- Function: hold a reed in the air path under a small bellows, so that it sounds when the bellows draws air in from below.
- Datum: the floor of the air channel under the bellows.
- Deck above: 4.6 to 5.8 mm up, with a hole of 20.3 mm.
- Bellows cuff: soft rubber, 18.6 mm bore, 0.7 mm wall. It hangs through that hole down to 2.3 mm, and must be held and sealed.
- Channel: free to a radius of 11.5 mm. Air comes in from the front by a mouth 6 mm wide, 0.8 to 3.8 mm up.
- Reed: phosphor bronze, 0.1 mm thick. Its tongue is 7.5 × 2.4 mm, its base 3.6 × 4.4 with a 1.6 mm hole, 1.8 mm behind the tongue's root.
- Suction about 3 to 4 kPa at first, falling as the bellows opens; it should speak from about 0.8 kPa.
- Quantity: 200,000 a year.

Suction comes from above, so the reed hangs under the plate and beats upward against it. A slot of 6.7 × 1.6 mm lies over the tongue, which laps its edges by 0.4 mm all round. If the seat were level, the tongue would lie shut and stay silent. The seat therefore falls away from the tongue's root to a gap of about 0.1 mm at its tip. A 1.5 mm peg places the reed, which is then glued. Such a tongue sounds at about 1 kHz, but above about 2.3 kPa it would lie shut. With no other way in for the air, the first 3 to 4 kPa would therefore hold it shut and choke the sound. A wider gap doesn't cure this: with 0.19 mm at its tip the tongue would shut only at about 4.3 kPa, but it would speak only from about 1.5, not from 0.8. A bleed hole of 0.6 mm beside the reed therefore lets air past the shut tongue. At about 3 kPa it passes some 13 cm³/s. The bellows draws about 1.2 cm³ in all, and must take in 0.5 of that to fall from 4 to 2.3 kPa: about 40 ms, while the next squeeze begins only after about 90. The tongue then lifts, and speaks from there down to about 0.8 kPa. The hole hardly damps it: at 1 kHz the air in the bellows yields over 30 times as easily as the hole. But the hole also takes about two fifths of the air while the reed sounds, which leaves a tone of only about 20 to 30 ms. Gap and hole need voicing on samples, which must also show whether so short a tone will do for a bark.

ABS moulds this small slope repeatably and takes the glue. The reed sits in the ceiling of a chamber 16.6 mm wide and 4 mm deep, where the bench can't bend it during assembly. A fingertip still reaches it, so the plate is handled by its foot.

Outside, a plug 19.2 mm in diameter and 3 mm high stretches the cuff and presses it against the deck's hole. A foot of 21.2 mm stops the cuff's end and stands 0.15 mm off the floor, so the plate can't drop out. A groove 6 mm wide and 1 mm high under the foot lets the air in.

CAD program (CadQuery, mm):

```python
"""Reed plate. A plug for the bellows' cuff, with a foot just off the air channel's floor; the reed hangs from the ceiling of its chamber.
Z = 0 is the plug's top, 5.3 mm above that floor; X points to the front."""

import math
import cadquery as cq

BELLOWS_Z = 62
BELLOWS_CUFF = 3.5
REED_PLUG = 3
PLUG_D = 19.2
REED = (7.5, 2.4)
REED_LAP = 0.4
REED_GAP = 0.1
BLEED_D = 0.6  # lets the suction fall while it holds the tongue shut
BLEED_Y = 4  # clear of the seat and the glue
REED_PEG = 1.5
REED_PEG_X = -5
REED_Z = BELLOWS_Z - BELLOWS_CUFF + REED_PLUG
WALL = 1.2
RIB = 1.2
DRAFT = 1
RIB_DRAFT = 0.6
THROAT_Z = 55
THROAT_MOUTH = (6, 3)


def hub(root, tip, d, draft=RIB_DRAFT):
    """A drafted hub along Z, from z = root up to z = tip, where it is d across."""
    length = tip - root
    root_r = d / 2 + length * math.tan(math.radians(draft))
    return cq.Workplane(obj=cq.Solid.makeCone(root_r, d / 2, length, cq.Vector(0, 0, root), cq.Vector(0, 0, 1)))


def reed_chamber():
    return hub(THROAT_Z - REED_Z, -RIB, PLUG_D - 2 * WALL - 0.2, DRAFT)


foot, (length, width), root = THROAT_Z + WALL + 0.15 - REED_Z, REED, REED_PEG_X + 1.8

flange = (
    cq.Workplane("XY", origin=(0, 0, foot))
    .circle(PLUG_D / 2 + 1)
    .extrude(-foot - REED_PLUG)
)
air_slot = cq.Workplane("XY", origin=(0, 0, foot)).box(
    PLUG_D + 3, THROAT_MOUTH[0], 1, centered=(True, True, False)
)  # lets the air through
seat = (
    cq.Workplane("XZ", origin=(root, 0, -RIB))
    .polyline([(0, 0), (length + 0.5, 0), (length + 0.5, REED_GAP)])
    .close()
    .extrude(width / 2 + 0.5, both=True)
)
reed_slot = cq.Workplane("XY", origin=(root + length / 2, 0, 0)).box(
    length - 2 * REED_LAP, width - 2 * REED_LAP, 4
)
bleed_hole = (
    cq.Workplane("XY", origin=(root + length / 2, BLEED_Y, 0))
    .circle(BLEED_D / 2)
    .extrude(2, both=True)
)
peg = cq.Workplane("XY", origin=(REED_PEG_X, 0, -RIB)).circle(REED_PEG / 2).extrude(-1)

result = (
    hub(-REED_PLUG, 0, PLUG_D)
    .faces(">Z")
    .edges()
    .chamfer(0.5)
    .union(flange)
    .cut(air_slot)
    .cut(reed_chamber())
    .cut(seat)
    .cut(reed_slot)
    .cut(bleed_hole)
    .union(peg)
)
```
